An upright 25 mm shaft leaves a sealed housing through a rubber lip seal, in rain and dust. The lip needs a smooth track that can be renewed without scrapping the shaft.

- The part slides over the shaft and turns with it, at about 30 rpm.
- Below, it rests on the inner ring of a 6005 bearing. That ring is 32 mm across; the outer ring stands still and must not be touched.
- Above, 11 mm higher, a collar clamps it.
- The seal is for a 35 mm shaft and is already in place when the part is pushed down through it. Its lip runs 3.6 mm above the bearing.
- No water may creep down between part and shaft.
- Yearly need: 300.

The seal sets a 35 mm track and the bearing allows only a 32 mm foot. One cone settles both: the sleeve grows from 32 to 35 mm over its first 3 mm. It touches only the inner ring, and it spreads the lip gently as it is pushed in. The lip then runs at 3.6 mm, just past the cone on the full diameter.

I turn it from 303 stainless, which cuts well and stands the rain, and grind the track. Its length is the full 11 mm, so the collar clamps it against the bearing and it turns with the shaft without a key.

A lip seal does nothing for the gap inside the sleeve. The foot is therefore recessed 2.3 mm deep for an O-ring of 1.5 mm cord, which the 1.15 mm radial gap squeezes by 23%. Of the bore's two edges, the model breaks only the upper one. The lower one, at the recess's floor, is drawn sharp, yet it meets the shaft first and lies beside the O-ring: it must be broken by 0.2 mm before the sleeve is made.

The model, in CadQuery:

```python
"""Turn seal sleeve."""

import cadquery as cq

B6005 = (25, 47, 12)
LEAD = 0.5  # lead-in chamfer
CORD_GAP = 1.15
CORD_ROOM = 2.3
SHAFT_D = 25
SLEEVE_D = 35
SLEEVE_FACE = 32
TOP_BEARING_Z = 63
COLLAR_Z = 86

length = COLLAR_Z - TOP_BEARING_Z - B6005[2]

gland, r = SHAFT_D / 2 + CORD_GAP, SLEEVE_D / 2
bore = SHAFT_D / 2 + 0.01

sleeve = (
    cq.Workplane("XZ")
    .polyline(
        [
            (gland + 0.3, 0),
            (SLEEVE_FACE / 2, 0),
            (r, 3),
            (r, length - LEAD),
            (r - LEAD, length),
            (bore + LEAD, length),
            (bore, length - LEAD),
            (bore, CORD_ROOM),
            (gland, CORD_ROOM),
            (gland, 0.3),
        ]
    )
    .close()
    .revolve(360, (0, 0, 0), (0, 1, 0))
)

result = sleeve
```
